At the front of a robot hand's linear actuator, a bush (6 mm bore, 8 mm outside) guides a 5.95 mm push rod, and the actuator's nut runs against that bush at the end of its stroke with up to 860 N. The part wanted keeps the bush in place and closes two 3 mm guide bores, 4.4 mm to either side of the rod's axis, on an end face 14 mm wide that reaches 5.35 mm to one side of the axis and 5.4 mm to the other; two M1.6 threads wait in that face at (5.3, 3.1) and (-5.3, -3.1) mm from the axis. Yearly need: 3,000.

A flat plate does both jobs, so this is a laser part: outline and three holes in one cut, then tumbling to take off the burr.

The centre hole is 6.4 mm. The rod passes with 0.225 mm all round, and a ring 0.8 mm wide remains to back the 8 mm bush. The plate measures 14 by 10.7 mm, which covers both guide bores and stays within the end face. Its corners are rounded by 0.5 mm.

When the nut strikes the bush, each screw sees up to 860 / 2 = 430 N, and the plate is bent between the bush's edge and the screws. I use hard-rolled 301 spring steel, which takes this at only 1 mm thickness and needs no plating. The two 1.8 mm holes lie diagonally, as the threads do, and pull the plate down on both sides of the bush.

CAD program (CadQuery, mm):

```python
"""Nose cap. Backs the nose bush, which is the nut's outer stop, and closes the guides."""

import cadquery as cq

CLEAR = {1.6: 1.8, 2: 2.3, 2.5: 2.7, 3: 3.4}
CASE_W = 14
TUBE_FRONT = -5.35
CAP_T = 1
CAP_HOLE = 6.4
CAP_SCREWS = [(5.3, 3.1), (-5.3, -3.1)]

result = (
    cq.Workplane("XY")
    .rect(CASE_W, -2 * TUBE_FRONT)
    .extrude(CAP_T)
    .edges("|Z")
    .fillet(0.5)
    .cut(cq.Workplane("XY").circle(CAP_HOLE / 2).extrude(CAP_T))
    .cut(cq.Workplane("XY").pushPoints(CAP_SCREWS).circle(CLEAR[1.6] / 2).extrude(CAP_T))
)
```
